- Holds a fixture plate above a machine table; two stand under each plate.
- Table: 12 mm steel plate with a reamed 10 mm hole right through, reached from below. An M6 screw's head would slip into this hole, so a heavy washer, 6.4 x 17 x 3 mm, spans it from below.
- Fixture plate: its underside is 85 mm above the table. It has a reamed 10 mm hole, 4.5 mm deep, then a 6.6 mm hole counterbored from above.
- Both holes are on one vertical axis, and they set the plate's position. Their mouths are chamfered to 11 mm.
- Worst load: 467 N downward, 35 mm to one side of the axis, once per cycle.
- An ejector bar moves up and down with its edge 17 mm from the axis.
- Cosmetic powder, wiped with alcohol.
- 160 a year.

Both neighbours offer a reamed 10 mm hole, so each end gets a 10 mm spigot, 4 mm long, with an M6 thread inside. The spigots locate, and the screws pull the shoulders tight. It is a round part, so I turn it from bright 304 bar, which also stands the cleaning.

The off-centre load tips it with 467 x 0.035 = 16.3 N m. On a 16 mm bar the shoulder bears between 11 and 15 mm diameter. With the screws drawn to 10 kN, the joint stays closed up to 10,000 x (15² + 11²) / (8 x 15) = 29 N m. The bar also clears the ejector by 9 mm.

A 5 mm hole through the middle takes a bar that holds the pedestal while its screws are tightened. Nominal stress there is about 87 MPa, against a yield of 205 MPa. The shoulders are 85 mm apart.

The model, in build123d:

```python
"""Pedestal."""

from itertools import product as combinations
from build123d import *

UP = (0, 0, 1)
DOWN = (0, 0, -1)
RIGHT = (1, 0, 0)
REAR = (0, 1, 0)
BELOW = (Align.CENTER, Align.CENTER, Align.MAX)


def grid(*axes):
    """Every point that the given x, y and z values make."""
    return list(combinations(*[a if isinstance(a, (tuple, list)) else (a,) for a in axes]))


def at(point, way=UP, across=None):
    """The place at a point whose z axis points that way."""
    return Location(Plane(origin=point, z_dir=way, x_dir=across or (REAR if way[0] else RIGHT)))


THREAD = {4: (0.7, 3.3, 4.5, 8, 4.5), 5: (0.8, 4.2, 5.5, 10, 5.5), 6: (1, 5, 6.6, 11, 6.5), 8: (1.25, 6.8, 9, 15, 8.5), 10: (1.5, 8.5, 11, 18, 10.5)}
LEAD_IN = 0.5
SLIP = 0.02  # a pilot is this much under its H7 bore
FIXTURE_Z = 780
TABLE_Z = 695
PEDESTAL_D = 16
PEDESTAL_SPIGOT = (10, 4)
TOMMY_D = 5


def drilled(way, spots, d, depth):
    """Holes into the face that looks that way."""
    with Locations(*[at(p, way) for p in spots]):
        Cylinder(d / 2, depth, align=BELOW, mode=Mode.SUBTRACT)


def tapped(way, spots, m, depth, fine=None):
    """Blind threads; the tap drill goes three pitches deeper."""
    pitch, core = fine or THREAD[m][:2]
    drilled(way, spots, m, depth)
    drilled(way, spots, core, depth + 3 * pitch)


def outline(plane, points):
    with BuildSketch(plane) as sketch:
        with BuildLine():
            Polyline(*points, close=True)
        make_face()
    return sketch.sketch


def turned(points):
    """Revolves (radius, z) points about z."""
    revolve(outline(Plane.XZ, points), Axis.Z)


def spigot_end(d, spigot, z, way):
    """A rod's end from the axis outward: the spigot reaches that way from the shoulder at z."""
    r, tip = (spigot[0] - SLIP) / 2, z + way * spigot[1]
    return [(0, tip), (r - LEAD_IN, tip), (r, tip - way * LEAD_IN), (r, z), (d / 2 - LEAD_IN, z), (d / 2, z - way * LEAD_IN)]


PEDESTAL_L = FIXTURE_Z - TABLE_Z
PEDESTAL_PROFILE = spigot_end(PEDESTAL_D, PEDESTAL_SPIGOT, 0, -1) + spigot_end(PEDESTAL_D, PEDESTAL_SPIGOT, PEDESTAL_L, 1)[::-1]

with BuildPart() as part:
    turned(PEDESTAL_PROFILE)
    tapped(UP, grid(0, 0, PEDESTAL_L + PEDESTAL_SPIGOT[1]), 6, 18)
    tapped(DOWN, grid(0, 0, -PEDESTAL_SPIGOT[1]), 6, 18)
    drilled(RIGHT, grid(PEDESTAL_D / 2, 0, PEDESTAL_L / 2), TOMMY_D, PEDESTAL_D)  # a bar holds it while its screws are tightened

result = part.part
```
